A robot's main cable conduit runs along the outside of its arm and is tied down at three places. This part goes under it at each one.
- Conduit: 50 mm across, held with a cable tie that must pass beneath it and come out again on either side.
- Seats: flat pads, at least 108 mm along the conduit and 52 across, with two M6 threads 84 mm apart on the conduit's line.
- The conduit's underside must stand 15 to 20 mm off the pad.
- Someone will grab the conduit: 200 N in any direction.
- No sharp edges against conduit or tie; indoor factory air with some spray.
- Three per robot, so 1,800 a year.

A small bridge in 2 mm S235 sheet does it: a 40 mm wide strip, laser cut with its two holes and bent four times. No welding or milling is needed.

The top stands 18 mm off the pad and is 50 mm long. The tie passes through the 16 mm gap under it and round the conduit. The feet make the whole 100 mm long, with 6.6 mm holes 84 mm apart.

A 200 N pull away from the pad puts 100 N in each leg. The foot bends over the 12 mm between leg and screw head: 1,200 N mm on a 40 × 2 section is 45 MPa. Pulled along the conduit, a leg taken as an 18 mm cantilever bears 68 MPa. Both are far below the 235 at which the sheet yields. All bends have an inner radius of one thickness. The part is tumbled to take off the laser's edges, then painted.

The model, in CadQuery:

```python
"""Cable saddle. A bridge along the bundle, which a tie goes round."""

import cadquery as cq

CLEAR = {3: 3.4, 4: 4.5, 5: 5.5, 6: 6.6, 8: 9, 10: 11, 12: 13.5, 16: 17.5}
SADDLE_T = 2
SADDLE_L, SADDLE_W, SADDLE_H, SADDLE_SPAN, SADDLE_PITCH = 100, 40, 18, 50, 84
SADDLE_SCREWS = [(-SADDLE_PITCH / 2, 0), (SADDLE_PITCH / 2, 0)]

end, leg, t, r = SADDLE_L / 2, SADDLE_SPAN / 2, SADDLE_T, SADDLE_T
half = [(leg - t, SADDLE_H - t, r), (leg - t, 0, r + t), (end, 0, 0), (end, t, 0), (leg, t, r), (leg, SADDLE_H, r + t)]
corners = half + [(-u, v, radius) for u, v, radius in half[::-1]]

saddle = cq.Workplane("XZ").polyline([(u, v) for u, v, _ in corners]).close().extrude(SADDLE_W / 2, both=True)
for u, v, radius in corners:
    if radius:
        saddle = saddle.edges(cq.selectors.NearestToPointSelector((u, 0, v))).fillet(radius)

saddle = (
    saddle.copyWorkplane(cq.Workplane("XY", origin=(0, 0, t)))
    .pushPoints(SADDLE_SCREWS)
    .hole(CLEAR[6])
)

result = saddle
```
